- Job: hold a small loudspeaker against its seat inside a toy robot's chest, so that it neither shifts nor buzzes when music plays.
- Datum: the speaker's axis and the rear face of its rim.
- Speaker: 5.5 g; rim 28 mm across and 1.1 mm thick. Behind the rim the basket is 23.4 mm across, and the magnet stands 3.9 mm back.
- Seat: a ring under the rim's front face, 28 mm across outside, open at the top from 7.5 mm above the axis. It doesn't centre the speaker.
- Chest: two posts, 4.4 mm across, 18.4 mm to either side of the axis. Their ends are level with the datum face, and each has a 1.75 mm pilot for a 2.2 mm tapping screw.
- Indoor use; 60,000 a year.

The clamp has to press on the rim, centre the speaker and leave the basket free. A ring can do all three, with soft foam to do the pressing. Its opening is 24.8 mm, which clears the basket by 0.7 mm all round and still laps the rim by 1.6 mm.

A skirt 1.1 mm deep reaches forward round the rim. Its bore is 28.2 mm, so the speaker is centred within 0.1 mm, and the mouth flares to guide it in.

Two lugs, 5.4 mm wide, carry the ring out to the posts, with 2.4 mm holes for the screws. The lugs' faces are level with the back of the rim, because the post ends are; tightening the screws therefore draws the lugs flat onto the posts without bending them. But a ring that shares this flat face doesn't squeeze the rim: the nominal squeeze is nil, and a rim only 0.1 mm too thin is left 0.1 mm loose, free to shift and buzz. The face over the rim is therefore sunk 0.5 mm, out to the skirt's bore, and a ring of soft foam 1 mm thick is stuck in. The screws then squeeze the foam to half its thickness, and 0.9 mm of ABS remains behind it.

The speaker weighs only a few grams, so the foam is the greater load. Soft foam at half its thickness presses with some 0.02 N/mm², or about 3 N on the 133 mm² of rim that the ring laps. Between the posts that bends the ring with about 15 N mm. The skirt's two sides, each 1.3 mm wide and 2.5 mm high through the ring, carry this alone at about 6 N/mm², so 1.4 mm of moulded ABS is enough, even with 0.9 mm over the rim. The shape opens along the speaker's axis and needs no slides.

The part in build123d (millimetres):

```python
"""Speaker clamp."""

import math
from build123d import *

GAP = 0.1  # between pieces that lie still
CLEAR_D = 2.4
SPEAKER_D = 28
SPEAKER_RIM_H = 1.1
SPEAKER_Z = 130
CLAMP_POSTS, CLAMP_T = [(-18.4, SPEAKER_Z), (18.4, SPEAKER_Z)], 1.4
FOAM_SEAT = 0.5  # the face over the rim is sunk this far, for a stuck-in ring of soft foam 1 thick


def outline(points, plane=Plane.XY, inset=0.0):
    """The sketch of a polygon. A point's third number rounds its corner; an inset moves every edge inward."""
    corners = [Vector(p[0], p[1]) for p in points]
    hand = math.copysign(1, sum(a.cross(b).Z for a, b in zip(corners, corners[1:] + corners[:1])))
    arcs = []
    for before, here, after, p in zip(corners[-1:] + corners[:-1], corners, corners[1:] + corners[:1], points):
        u, v = (here - before).normalized(), (after - here).normalized()
        here += Vector(-u.Y - v.Y, u.X + v.X) * (hand * inset / (1 + u.dot(v)))
        turn = math.atan2(u.cross(v).Z, u.dot(v))
        if len(p) > 2 and p[2]:
            radius = max(p[2] - inset * math.copysign(1, turn * hand), 0.2)
            run, rise = radius * math.tan(abs(turn) / 2), radius * (1 / math.cos(turn / 2) - 1)
            arcs.append([here - u * run, here + (v - u).normalized() * rise, here + v * run])
        else:
            arcs.append([here])
    edges = []
    for arc, following in zip(arcs, arcs[1:] + arcs[:1]):
        edges += [Edge.make_three_point_arc(*arc)] if len(arc) > 1 else []
        edges.append(Edge.make_line(arc[-1], following[0]))
    face = Face(Wire(edges))
    return plane * (face if hand > 0 else -face)


def section(points):
    """The sketch of a turned shape, from (radius, height) points."""
    return outline(points, Plane.XZ)


r = SPEAKER_D / 2
with BuildPart() as clamp:
    revolve(section([(r - 1.6, FOAM_SEAT), (r + GAP, FOAM_SEAT), (r + GAP, -SPEAKER_RIM_H + 0.3), (r + 0.4, -SPEAKER_RIM_H), (r + 1.4, -SPEAKER_RIM_H), (r + 1.4, CLAMP_T), (r - 1.6, CLAMP_T)]), Axis.Z)
    with BuildSketch():
        SlotCenterToCenter(CLAMP_POSTS[1][0] - CLAMP_POSTS[0][0], 5.4)
        Circle(r + 0.5, mode=Mode.SUBTRACT)
    extrude(amount=CLAMP_T)
    with Locations(*[(x, 0, CLAMP_T) for x, _ in CLAMP_POSTS]):
        Hole(CLEAR_D / 2)

result = clamp.part
```
